- Passes the torque of a servo's second pinion to the third, on whose spigot it sits.
- Datum: the shoulder under that spigot, z up.
- Third pinion's spigot: bronze, knurled, 4.43 mm across the knurl, 2.3 mm long.
- Second pinion: 12 teeth, module 0.3, 20°, shift +0.35, z -0.5 to 2.3, at 9.02 mm centres. The ratio is 4.
- The output shaft, 6.8 mm across, stands 11 mm from this axis. The case's thrust face is at z 2.55.
- 0.1 N m at stall, about 170 rpm, in both directions.
- Greased, -10 to 60 °C; make 50,000 a year.

Forty-eight teeth give the ratio of 4. Shifted in by 0.35 to suit the pinion, they end on a 14.8 mm tip circle. That passes the output shaft with 0.2 mm to spare, and two more teeth would touch it.

At stall the teeth carry 100 / 7.2 = 14 N. Over a 2.2 mm face that is 14 / (2.2 × 0.3 × 0.35) = 61 MPa in bending, which hard-drawn brass bears easily. The wheel is a plain disc, so it is turned from bar and hobbed with no second shape to cut.

It stops 0.1 mm short of the spigot's end. The bronze spigot therefore meets the case's thrust face, and the wheel does not. The 4.40 mm bore is 0.03 under the spigot's knurl, and the torque goes through that press fit.

The model, in CadQuery:

```python
"""Third wheel."""

import math
import cadquery as cq

STAGES = [(0.3, 10, 53), (0.3, 12, 48), (0.3, 12, 48), (0.4, 13, 42)]
PRESSURE_ANGLE, SHIFT = 20, 0.35  # pinions are shifted out, wheels in
WHEEL_BACKLASH = 0.05
SPIGOT_3 = (4.4, 2.3)
WHEEL_3_T = 2.2


def tip_d(module, teeth, shift):
    return module * (teeth + 2 + 2 * shift)


def polar(r, a):
    return (r * math.cos(a), r * math.sin(a))


def involute_outline(z, module, teeth, shift, backlash):
    """Involute teeth at height z, with one tooth on +x."""
    angle = math.radians(PRESSURE_ANGLE)
    pitch_r = module * teeth / 2
    base_r = pitch_r * math.cos(angle)
    tip_r = tip_d(module, teeth, shift) / 2
    root_r = pitch_r - module * (1.25 - shift)
    thickness = module * (math.pi / 2 + 2 * shift * math.tan(angle)) - backlash

    def half_tooth(r):
        roll = math.acos(min(base_r / r, 1))
        return thickness / (2 * pitch_r) + (math.tan(angle) - angle) - (math.tan(roll) - roll)

    start_r = max(base_r, root_r)
    flank = [start_r, start_r + 0.4 * (tip_r - start_r), tip_r]
    step = 2 * math.pi / teeth
    outline = cq.Workplane("XY", origin=(0, 0, z)).moveTo(*polar(root_r, -half_tooth(root_r)))
    for k in range(teeth):
        a = k * step
        rising = [polar(r, a - half_tooth(r)) for r in flank]
        falling = [polar(r, a + half_tooth(r)) for r in reversed(flank)]
        if root_r < start_r:
            outline = outline.lineTo(*rising[0])
        outline = (
            outline.threePointArc(rising[1], rising[2])
            .threePointArc(polar(tip_r, a), falling[0])
            .threePointArc(falling[1], falling[2])
        )
        if root_r < start_r:
            outline = outline.lineTo(*polar(root_r, a + half_tooth(root_r)))
        outline = outline.threePointArc(
            polar(root_r, a + step / 2), polar(root_r, a + step - half_tooth(root_r))
        )
    return outline.close()


def wheel_outline(stage, z=0.0):
    return involute_outline(z, STAGES[stage][0], STAGES[stage][2], -SHIFT, WHEEL_BACKLASH)


stage = 2
thickness = WHEEL_3_T
spigot = SPIGOT_3

wheel = (
    wheel_outline(stage)
    .extrude(thickness)
    .faces(">Z")
    .workplane(origin=(0, 0, thickness))
    .hole(spigot[0])
)

result = wheel
```
